Design the soft finger of a strawberry gripper; three close round each fruit. It should yield to the fruit and wrap it. At 50 mm below its mounting we want about 1.5 N when it is pushed back 9 mm.

Datum is the middle of the mounting. There the finger is squeezed between two flat faces, 5.5 mm apart. The lower face, 12 mm long, belongs to a plate 2.6 mm thick that must pass sideways through the finger. Screws on both sides leave 15.5 mm for the finger's width. The upper face belongs to a lever that reaches 18 mm from the datum, inward and outward. From 5 mm inward it is a fork with 12 mm between its prongs. A link 10 mm thick turns in the fork; its round end, of 5.5 mm radius, is centred 11.5 mm inward of the datum and 8.75 mm above it.

The gripping face should pass about 10 mm inward of the datum at fruit height, and the tip should end about 105 mm down. Fruit is wet, 30 to 40 mm across. Cuts should heal on warming if you can manage it. Our printers take no soft filament. 60 a year.

A wedge of two beams joined by ribs bends toward whatever presses on it, so it wraps the fruit without any drive of its own. Mine is 110 mm long, 45 mm across the base and 10 mm wide, with 4.4 mm beams, seven 3.4 mm ribs and a solid tip. I estimate 0.17 to 0.2 N/mm at the fruit, which needs a test.

With no soft printing, I press it from silicone of 80 Shore A in a two-plate mould that parts in the middle plane. All windows run straight through, so the part lifts out, and the edges are rounded by 1.3 mm. Silicone doesn't heal, so that wish is not met.

The base bar is 4 mm thick and swells to 5.8 mm at the mounting. The 5.5 mm gap squeezes it by 0.3 mm and takes up all play. This seat lies 3 mm off the middle, toward the gripping beam. The first window is 7.8 mm high, enough for the plate. The beams run on above the bar as two short horns. The inner one stands in the fork with 1 mm free on each side, and passes the link's round end by only about 0.1 mm while the finger is free. A touch there does no harm, as the horn is soft.

CAD program (FreeCAD, mm):

```python
"""Finger. Lies flat, horns on y = 0 and tip toward -y; the gripping beam is at -x.

The datum, the middle of the mounting, is at x = -3, y = -5.4, z = 0.
"""

import math
import FreeCAD as App
import Part
from FreeCAD import Vector

FINGER_L = 110
FINGER_BASE = 45
FINGER_W = 10
FINGER_TAPER = 10  # each beam to the centre line
BEAM_T = 4.4
RIB_T = 3.4
RIB_PITCH = 11.5
RIBS = 7
BAR_T = 4
BAR_AT = 6.3  # tips of the horns to the middle of the base bar
TIP_L = 14  # solid
WINDOW_R = 2.2
HORN_W, HORN_R, HORN_FLARE = 3.6, 1.5, 1  # at its tip; it widens toward the base bar
FINGER_EDGE = 1.3
SEAT_T = 5.5  # the base bar under the clamp
SEAT_SQUEEZE = 0.3
SEAT_OFF, SEAT_L, SEAT_RAMP = 3, 12, 5  # its thick part: from the middle toward the gripping beam, length, run-out
TIP_HALF = FINGER_BASE / 2 - FINGER_L * math.tan(math.radians(FINGER_TAPER))

taper = math.radians(FINGER_TAPER)

def outside(depth):
    return FINGER_BASE / 2 - depth * math.tan(taper)

def inside(depth):
    return outside(depth) - BEAM_T / math.cos(taper)

def rounded_prism(points, radii):
    """A polygon with a radius at each corner, extruded over the finger's width."""
    corners = [Vector(x, y, -FINGER_W / 2) for x, y in points]
    arcs = []
    for i, (corner, radius) in enumerate(zip(corners, radii)):
        back = (corners[i - 1] - corner).normalize()
        ahead = (corners[(i + 1) % len(corners)] - corner).normalize()
        half = back.getAngle(ahead) / 2
        length = radius / math.tan(half)
        middle = (back + ahead).normalize() * (radius / math.sin(half) - radius)
        arcs.append((corner + back * length, corner + middle, corner + ahead * length))
    edges = []
    for i, (start, middle, end) in enumerate(arcs):
        edges.append(Part.Arc(start, middle, end).toShape())
        edges.append(Part.LineSegment(end, arcs[(i + 1) % len(arcs)][0]).toShape())
    return Part.Face(Part.Wire(edges)).extrude(Vector(0, 0, FINGER_W))

bar_top, bar_foot = BAR_AT - BAR_T / 2, BAR_AT + BAR_T / 2
seat_top = bar_foot - SEAT_T - SEAT_SQUEEZE
horn = [(outside(0), 0), (outside(0) - HORN_W, 0), (inside(bar_top) - HORN_FLARE, -bar_top)]
seat = [(SEAT_L / 2 + SEAT_RAMP, -bar_top), (SEAT_L / 2, -seat_top), (-SEAT_L / 2, -seat_top), (-SEAT_L / 2 - SEAT_RAMP, -bar_top)]

tip = [(-outside(FINGER_L), -FINGER_L), (outside(FINGER_L), -FINGER_L)]
outline = tip + horn + [(x - SEAT_OFF, y) for x, y in seat] + [(-x, y) for x, y in horn[::-1]]
horn_radii = [HORN_R, HORN_R, WINDOW_R]
radii = [TIP_HALF] * 2 + horn_radii + [WINDOW_R] * len(seat) + horn_radii[::-1]
finger = rounded_prism(outline, radii)

windows = []
for k in range(RIBS + 1):
    top = BAR_AT + k * RIB_PITCH + RIB_T / 2 if k else bar_foot
    foot = BAR_AT + (k + 1) * RIB_PITCH - RIB_T / 2 if k < RIBS else FINGER_L - TIP_L
    window = [(-inside(top), -top), (-inside(foot), -foot), (inside(foot), -foot), (inside(top), -top)]
    windows.append(rounded_prism(window, [min(WINDOW_R, inside(foot))] * 4))
finger = finger.cut(windows).Solids[0]

rims = [e for e in finger.Edges if abs(abs(e.CenterOfMass.z) - FINGER_W / 2) < 1e-4]
finger = finger.makeFillet(FINGER_EDGE, rims)

result = finger
Part.show(result)
```
